Two of these stand on a drone's main plate, one along each side of the battery, and a strap is threaded under each and folded back. That makes 40,000 a year.

The plate is 2 mm thick, with two 2.2 mm holes 36 mm apart for this part. M2 × 6 screws come up from below. The battery's side stands 3.6 mm from the line through the holes. The strap is hook-and-loop webbing, 15 mm wide and 1 mm thick, and runs across the middle of that line. People pull it tight by hand: allow 60 N upward on each rail, every flight, without bending it. The webbing must not fray on it.

It is a small bridge, loaded in the middle. Spread over 15 mm of a 36 mm span, 60 N gives 540 − 112 = 428 N mm. A bar about 3 mm wide and 3 mm high, with its four long edges rounded, has 4.0 mm³, so the stress is about 107 N/mm². Plastic would bend or creep at that; A380 yields near 160.

At 40,000 a year a die casting costs less than milling, and the shape suits it: it parts along the underside of the posts and, between them, along the top of the bar's lower rounds, and the sides taper 2°.

The arch is 2 mm high over a flat 20 mm, so a 1 mm strap threads through easily and stays off the posts. The bar's upper and lower edges are rounded 0.6 mm from post to post to spare the webbing. The lower ones matter most: the 60 N pulls the strap up against them at every flight, and edges that are only eased by tumbling would fray it. The lower rounds take the bar from 4.2 to 4.0 mm³, and its 107 N/mm² is still well under 160.

Each end is a round post, 4.2 mm across and 4 mm high. It is tapped M2 right through, so the 6 mm screw, less 2 mm of plate, uses all 4 mm of thread. The posts stay inside the 3.6 mm beside the battery. The rail is tumbled and painted.

The part in OpenSCAD (millimetres):

```openscad
// Strap rail.

$fn = 96;

M2 = 2;
RAIL_PITCH = 36;
RAIL_W = 3;
RAIL_POST_D = 4.2;
RAIL_POST_H = 4;
RAIL_GAP = 2;
RAIL_H = 5;
RAIL_DRAFT = 2;
RAIL_ARCH = [[-RAIL_PITCH / 2, 0], [-16, 0], [-14, 1.3], [-10, RAIL_GAP], [10, RAIL_GAP], [14, 1.3], [16, 0], [RAIL_PITCH / 2, 0]];
RAIL_FILLET = 0.6;

end = RAIL_PITCH / 2;
eps = 0.01;

// side profile (y, z), counterclockwise
side = concat(RAIL_ARCH, [[end, RAIL_POST_H], [13.5, RAIL_POST_H], [10, RAIL_H], [-10, RAIL_H], [-13.5, RAIL_POST_H], [-end, RAIL_POST_H]]);
count = len(side);

// the side profile in triangles, counterclockwise
side_triangles = [
    [0, 1, 13], [1, 12, 13], [1, 2, 12], [2, 3, 12], [3, 11, 12], [3, 4, 11],
    [4, 10, 11], [4, 9, 10], [4, 5, 9], [5, 6, 9], [6, 8, 9], [6, 7, 8]
];

wall = (RAIL_W / 2 + 0.1) * cos(RAIL_DRAFT);  // from the origin square to the drafted wall
steps = ceil($fn / 4);

function snap(p) = [for (c = p) round(c * 100000) / 100000];

// outward normal of the profile's edge i
function normal(i) =
    let (d = side[(i + 1) % count] - side[i])
    [d[1], -d[0]] / norm(d);

// edge i as a line [a, b, c], a * y + b * v = c, in a slice parallel to the wall at depth t
function edge_line(i, t) =
    let (
        n = normal(i),
        c = n * side[i],
        lean = n[1] * sin(RAIL_DRAFT),
        m = [n[0], n[1] * cos(RAIL_DRAFT)],
        r = RAIL_FILLET,
        rounded = abs(n[1]) > eps && t < r * (1 - lean)
    )
    [m[0], m[1], rounded
        ? c - r - lean * (wall - r) + norm(m) * sqrt(max(0, t * (2 * r - t)))
        : c - lean * (wall - t)];

// corner i of the slice at depth t
function corner(i, t) =
    let (
        p = edge_line((i + count - 1) % count, t),
        q = edge_line(i, t),
        det = p[0] * q[1] - p[1] * q[0],
        y = (p[2] * q[1] - q[2] * p[1]) / det,
        v = (p[0] * q[2] - q[0] * p[2]) / det
    )
    snap([
        (wall - t) * cos(RAIL_DRAFT) - v * sin(RAIL_DRAFT),
        y,
        (wall - t) * sin(RAIL_DRAFT) + v * cos(RAIL_DRAFT)
    ]);

// the long edges, above and below, are rounded: the strap bears on both
module bridge() {
    half = [for (j = [0:steps])
        let (t = RAIL_FILLET * (1 - cos((90 + RAIL_DRAFT) * j / steps)))
        [for (i = [0:count - 1]) corner(i, t)]];
    rings = concat(half, [for (j = [steps:-1:0]) [for (p = half[j]) [-p[0], p[1], p[2]]]]);
    last = len(rings) - 1;

    polyhedron(
        points = [for (ring = rings) for (p = ring) p],
        faces = concat(
            [for (f = side_triangles) [f[2], f[1], f[0]]],
            [for (k = [0:last - 1]) for (i = [0:count - 1])
                let (
                    next = (i + 1) % count,
                    a = k * count + i,
                    b = k * count + next,
                    c = (k + 1) * count + next,
                    d = (k + 1) * count + i
                )
                for (f = [[a, b, c], [a, c, d]]) f],
            [for (f = side_triangles) [for (i = f) last * count + i]]
        ),
        convexity = 6
    );
}

module post() {
    r1 = RAIL_POST_D / 2 + 0.07;
    r2 = RAIL_POST_D / 2 - 0.07;
    slope = atan((r1 - r2) / RAIL_POST_H);
    cz = RAIL_POST_H - RAIL_FILLET;
    cx = r1 - cz * tan(slope) - RAIL_FILLET / cos(slope);

    rotate_extrude()
        polygon(concat(
            [[0, 0], [r1, 0]],
            [for (j = [0:steps])
                let (a = slope + (90 - slope) * j / steps)
                [cx + RAIL_FILLET * cos(a), j == steps ? RAIL_POST_H : cz + RAIL_FILLET * sin(a)]],
            [[0, RAIL_POST_H]]
        ));
}

// A die-cast bridge that the strap wraps round, tapped M2 at both ends.
module strap_rail() {
    difference() {
        union() {
            bridge();
            for (y = [-end, end])
                translate([0, y, 0])
                    post();
        }
        for (y = [-end, end])
            translate([0, y, -eps])
                cylinder(h = RAIL_POST_H + 2 * eps, r = M2 / 2);
    }
}

strap_rail();
```
